Where a live copper neck leaves the body of a twin-wire torch, something must centre it and close the gap. Two per torch, 600 a year.

The neck is 16 mm in diameter and water-cooled, at up to about 100 V. It runs through a 28 mm bore in the insulating torch body. Count from the body's lower face: a clamp holds the neck well above, and an insulating sleeve, 18 mm outside, covers it from 6 mm below the face downwards. No bare copper may show between sleeve and body. The part slides along the neck before the ends are soldered, waits in a wet rag meanwhile, and is then fixed in place. Neck and part are later pushed into the body together. Spatter and radiant heat come from below.

The part has to insulate, stand heat and hold a size, so I turn it from phenolic laminate rod. A soft plastic could creep beside the hot neck.

It is 12 mm long, half inside the body and half below. The inner half is 27.9 mm in diameter, an easy push fit in the 28 mm bore, and steadies the neck at the body's mouth. The lower half is 22 mm and reaches down to the sleeve, which butts against its end. So no copper shows, and the joint with the sleeve lies 6 mm away from the body.

The bore is 16.2 mm. That lets the collar slide along the neck during soldering and leaves a thin film for the glue that fixes it. There is no screw, as metal here would shorten the path to the live neck.

CAD program (FreeCAD, mm):

```python
"""Neck collar. The torch body's lower face lies at z = -35; z points up, into the body."""

import FreeCAD as App
import Part
from FreeCAD import Vector

EDGE = 0.5  # lead-in chamfer of seats and spigots
BODY_FROM = -35
NECK_D = 16
COUPLING_D = 28
COLLAR_LONG = 12

NECK_BORE = NECK_D + 0.2
SLEEVE_TOP = BODY_FROM - COLLAR_LONG / 2
SPIGOT_D = 22

spigot = Part.makeCylinder(SPIGOT_D / 2, BODY_FROM - SLEEVE_TOP, Vector(0, 0, SLEEVE_TOP))
head = Part.makeCylinder((COUPLING_D - 0.1) / 2, SLEEVE_TOP + COLLAR_LONG - BODY_FROM, Vector(0, 0, BODY_FROM))
bore = Part.makeCylinder(NECK_BORE / 2, COLLAR_LONG + 2, Vector(0, 0, SLEEVE_TOP - 1))
collar = spigot.fuse(head).cut(bore).removeSplitter()

# all round edges but the inside corner between spigot and head
edges = [
    e for e in collar.Edges
    if isinstance(e.Curve, Part.Circle)
    and not (abs(e.Curve.Radius - SPIGOT_D / 2) < 1e-6 and abs(e.Curve.Center.z - BODY_FROM) < 1e-6)
]
collar = collar.makeChamfer(EDGE, edges)

result = collar
Part.show(result)
```
